Needed: 8,000 a year of the joint between a drone's leg and the flat underside of its frame. Datum: the point where the leg's axis meets that underside.

- Leg: tube 22 x 1.5 mm, leaning 13 degrees, foot outward. Its end stops 8 mm short of the datum. A 3.4 mm hole crosses it fore and aft, 34 mm below the datum along the axis.
- Frame: four M5 bolts, 22 mm fore and aft and 14 mm either side of a centre 12.4 mm inboard of the datum.
- Load: in a hard landing the ground pushes up with 254 N, 135 mm outboard of the datum. Count on no help from the crossbar between the legs.
- The leg must come out with hand tools after a crash, and must neither turn nor slide in use.
- Mud, rain and fertiliser.

The landing load bends the joint with 254 N x 0.135 m = 34 N m. A round body 29 mm across on the 22 mm tube has 1,600 mm3, so about 21 MPa at its top, which suits PA6-GF30.

The flange leans 13 degrees to lie flat on the frame. It measures about 58 x 53 mm and is 4.5 mm thick. The load pulls its inboard side away from the frame, so a 3 mm gusset ties that side to the body.

The tube sits 56 mm deep. The lower end is slit and an M4 screw, 54 mm down, pinches it; an M3 screw through the leg's hole stops turning and sliding. Both have locknuts and undo with a key and a spanner.

The mould parts through the slit. The seat is moulded small and then drilled to 22 mm, so that the grip does not depend on shrinkage.

CAD program (build123d, mm):

```python
"""Leg socket."""

import math
from functools import cache
from build123d import *

DRAFT = 1
SLIDE_DRAFT = 0.6
CLEAR = {3: 3.4, 4: 4.5, 5: 5.5, 6: 6.6}  # ISO 273 clearance holes
DRILL_POINT = 0.3  # of the diameter, at 118 degrees
RAIL_Y = 152.5
FLOOR_Z = 607
LEG_LEAN = 13
LEG_D = 22
LEG_BOLTS = [(x, y) for x in (-22, 22) for y in (-14, 14)]
SKID_Y = 300
SLEEVE_D = 44
SKID_Z = SLEEVE_D / 2
SLIT = 2
EAR_T = 4
EAR_OUT = 8.5
SOCKET_L, SOCKET_SEAT, FLANGE_T, SOCKET_PINCH, SOCKET_PIN, SOCKET_PAD = 64, 8, 4.5, 54, 34, 14.8
LEAN = math.radians(LEG_LEAN)
LEG_TOP = (FLOOR_Z - SKID_Z) / math.cos(LEAN)
SUB = Mode.SUBTRACT


def rect(x0, x1, y0, y1):
    return [(x0, y0), (x1, y0), (x1, y1), (x0, y1)]


def centred(w, h, x=0, y=0):
    return rect(x - w / 2, x + w / 2, y - h / 2, y + h / 2)


def taper(height, draft=DRAFT):
    return abs(height) * math.tan(math.radians(draft))


def inset(points, by):
    """The outline with every side moved inward."""
    sides = list(zip(points, points[1:] + points[:1]))
    sense = math.copysign(1, sum(a[0] * b[1] - a[1] * b[0] for a, b in sides))
    normals = [Vector(a[1] - b[1], b[0] - a[0]).normalized() * sense for a, b in sides]
    moves = [(m + n) * (by / (1 + m.dot(n))) for m, n in zip(normals[-1:] + normals, normals)]
    return [(x + move.X, y + move.Y) for (x, y), move in zip(points, moves)]


def outline(points, z, r=0):
    wire = Wire.make_polygon([(x, y, z) for x, y in points])
    if not r:
        return wire
    face = Face(wire)
    return face.fillet_2d(r, face.vertices()).outer_wire()


def lofted(*levels):
    """Flat facets between outlines of as many corners, each given as (points, z)."""
    rings = [[Vector(x, y, z) for x, y in points] for points, z in levels]
    facets = [rings[0], rings[-1]]
    for low, high in zip(rings, rings[1:]):
        for k in range(len(low)):
            a, b, c, d = low[k - 1], low[k], high[k], high[k - 1]
            if abs((b - a).cross(c - a).normalized().dot(d - a)) < 1e-7:
                facets.append([a, b, c, d])
            else:
                facets += [[a, b, c], [a, c, d]] if a.Y + b.Y < 0 else [[a, b, d], [b, c, d]]
    return Solid(Shell([Face(Wire.make_polygon(corners)) for corners in facets]))


def prism(points, z0, z1, draft=DRAFT, r=0, on=Plane.XY):
    """An outline with corners of radius r, drawn from z0 to z1 and narrowing by the draft on its way."""
    if draft and not r:
        return lofted((points, z0), (inset(points, taper(z1 - z0, draft)), z1)).moved(on.location)
    solid = Solid.extrude(Face(outline(points, z0, r)), (0, 0, z1 - z0))
    if draft:
        sides = [face for face in solid.faces() if abs(face.normal_at().Z) < 0.5]
        solid = solid.draft(sides, Plane((0, 0, z0), z_dir=(0, 0, z1 - z0)), draft)
    return solid.moved(on.location)


def slab(points, half, draft=DRAFT, r=0, on=Plane.XY):
    """An outline drawn both ways from a parting plane."""
    return prism(points, 0, half, draft, r, on).fuse(prism(points, 0, -half, draft, r, on))


def turned(profile, at=(0, 0), on=Plane.XY):
    """A profile of (radius, height) revolved about the plane's normal."""
    face = Face(Wire.make_polygon([(r, 0, z) for r, z in profile]))
    return Solid.revolve(face, 360, Axis.Z).moved(on.location * Pos(*at))


def peg(d, z0, z1, at=(0, 0), draft=0, on=Plane.XY):
    """A round boss or hole, d across at z0."""
    return turned([(0, z0), (d / 2, z0), (d / 2 - taper(z1 - z0, draft), z1), (0, z1)], at, on)


def tube_seat(d, floor, mouth, drilled, on=Plane.XY):
    """A gripping seat: cored small, with a lead-in, and drilled to size."""
    out = math.copysign(1, mouth - floor)
    core = turned([(0, floor), (d / 2 - 0.9, floor), (d / 2 - 0.2, mouth - out), (d / 2 + 0.8, mouth), (0, mouth)], on=on)
    return core.fuse(turned([(0, floor - out * DRILL_POINT * d), (d / 2, floor), (d / 2, mouth), (0, mouth)], on=on)) if drilled else core


FLANGE = Plane.XY.rotated((LEG_LEAN, 0, 0))
FLANGE_Y = SKID_Y - LEG_TOP * math.sin(LEAN) - RAIL_Y


def leg_socket_slit():
    return prism(rect(-SLIT / 2 - 0.5, SLIT / 2 + 0.5, 5, 30), -SOCKET_L - 1, -SOCKET_PIN - 6, SLIDE_DRAFT)


@cache
def make_leg_socket(drilled=True):
    """Z runs up the leg and Y inboard; the flange leans so as to lie flat under the frame."""
    ear, crest = LEG_D / 2 + EAR_OUT, FLANGE_T + taper(18, SLIDE_DRAFT)
    with BuildPart() as socket:
        flange = slab(rect(FLANGE_Y - 30, FLANGE_Y + 23, -crest, 5), 29, SLIDE_DRAFT, on=Plane.YZ)
        add(flange.fillet(5, [e for e in flange.edges() if abs(e.center().X) > 28 and e.length < 12]).moved(FLANGE.location))
        add(peg(LEG_D + 7, -SOCKET_L, 8))
        add(slab([(12, 6), (12, -SOCKET_PIN), (33, 4)], 1.5, on=Plane.YZ))
        add(slab(centred(24, 16, ear - 6, -SOCKET_PINCH), EAR_T + SLIT / 2, r=4, on=Plane.YZ))
        add([peg(8, s * SOCKET_PAD, 0, (0, -SOCKET_PIN), -3, Plane.YZ) for s in (-1, 1)])
        split(bisect_by=FLANGE, keep=Keep.BOTTOM)
        add(tube_seat(LEG_D, -SOCKET_SEAT, -SOCKET_L, drilled), mode=SUB)
        add(peg(LEG_D - 3, -SOCKET_SEAT, 12, draft=-12), mode=SUB)
        add(leg_socket_slit(), mode=SUB)
        add(peg(CLEAR[4], -8, 8, (ear, -SOCKET_PINCH), on=Plane.YZ), mode=SUB)
        add(peg(CLEAR[3], -20, 20, (0, -SOCKET_PIN), on=Plane.YZ), mode=SUB)
        if drilled:
            add([peg(CLEAR[5], 1, -FLANGE_T - 1, (x, FLANGE_Y + y), on=FLANGE) for x, y in LEG_BOLTS], mode=SUB)
    return socket.part


result = make_leg_socket()
```
